In a robot's camera head, each of two worm drives needs its worm held at the end away from the motor. The yearly number is 200.

- Worm: axis 21.5 mm above the mounting surface, 5 mm journal, in a 5 x 16 x 5 mm ball bearing. The bearing's inner face lies against the worm's collar.
- Thrust: up to 250 N along the axis, away from the motor.
- Mounting surface: two 3.4 mm holes, 10 mm apart across the worm and 3.5 mm beyond the bearing's inner face, with M3 screws from below. In the drive whose wheel lies beside the worm, a 4 mm high stop stands on this surface, 10 mm from the worm's axis on the wheel's side. The support's side bears on it, which sets the distance between the axes.
- Worm wheel: 41.7 mm over its teeth, its axis 26 mm from the worm's and 14 mm before the bearing's inner face. It lies beside the worm in one drive and above it in the other.
- The worm is pressed into the bearing while a sleeve backs the 8.5 mm inner ring from behind.
- The worm may have no end play after assembly, though lengths vary by a tenth or two.
- Dry, greased, inside a closed head.

The worm wheel fixes the width. Level with this piece's face its teeth come within 10.5 mm of the worm's axis, so I keep the block to 10 mm beside and above the axis. One shape then serves both drives.

It is milled from 6061 plate, 20 mm wide, 31.5 mm high and 7 mm thick. The bearing sits 5 mm deep from the worm's side, against a 2 mm shoulder that takes the thrust. Through that shoulder runs a 13 mm hole, which lets the sleeve reach the inner ring, so the press never loads the balls.

The thrust acts 21.5 mm above the foot. 250 N there gives 5.4 N m, about 33 MPa in the 7 mm section and some 770 N on each of the two M3 screws. Their threads are 8 mm deep.

End play is taken out by hand. The mounting holes leave 0.2 mm each way, so the support is pushed home against the worm before its screws are tightened. Where there is a stop, the block is held against that too, and its 10 mm beside the axis keeps the wheel's 26 mm.

The model, in OpenSCAD:

```openscad
// Worm support. Holds the worm's second bearing; it is pushed home against the worm before its screws are tightened.
//
// Z is the worm's axis, from the bearing's inner face away from the motor. -Y is down; the mounting surface lies at y = -21.5.

$fn = 96;

PITCH = 0.5;  // ISO metric coarse, M3
outer = 16;  // 625 bearing
wide = 5;
LEAD_IN = 0.5;  // chamfer on seats and shaft ends
RING_FIT = 0.01;

BRACKET_AXIS = 21.5;
SUPPORT_W = 20;
SUPPORT_T = 7;
SUPPORT_SCREWS = 5;

eps = 0.01;

module rect(x0, y0, x1, y1, r) {
    offset(r = r) offset(delta = -r)
        translate([x0, y0]) square([x1 - x0, y1 - y0]);
}

// A fitting bore with a lead-in at its mouth.
module seat(d, depth) {
    translate([0, 0, -eps]) {
        cylinder(d = d, h = depth + eps);
        cylinder(r1 = d / 2 + LEAD_IN + eps, r2 = d / 2, h = LEAD_IN + eps);
    }
}

// A blind thread, drilled deeper for the tap's lead.
module tapped(m, depth) {
    translate([0, 0, -eps]) {
        cylinder(d = m, h = depth + eps);
        cylinder(d = m - PITCH, h = depth + 2 * PITCH + eps);
    }
}

difference() {
    linear_extrude(SUPPORT_T)
        rect(-SUPPORT_W / 2, -BRACKET_AXIS, SUPPORT_W / 2, SUPPORT_W / 2, 1);
    seat(outer - RING_FIT, wide);
    translate([0, 0, -eps]) cylinder(d = outer - 3, h = SUPPORT_T + 2 * eps);
    for (x = [-SUPPORT_SCREWS, SUPPORT_SCREWS])
        translate([x, -BRACKET_AXIS, SUPPORT_T / 2]) rotate([-90, 0, 0]) tapped(3, 8);
}
```
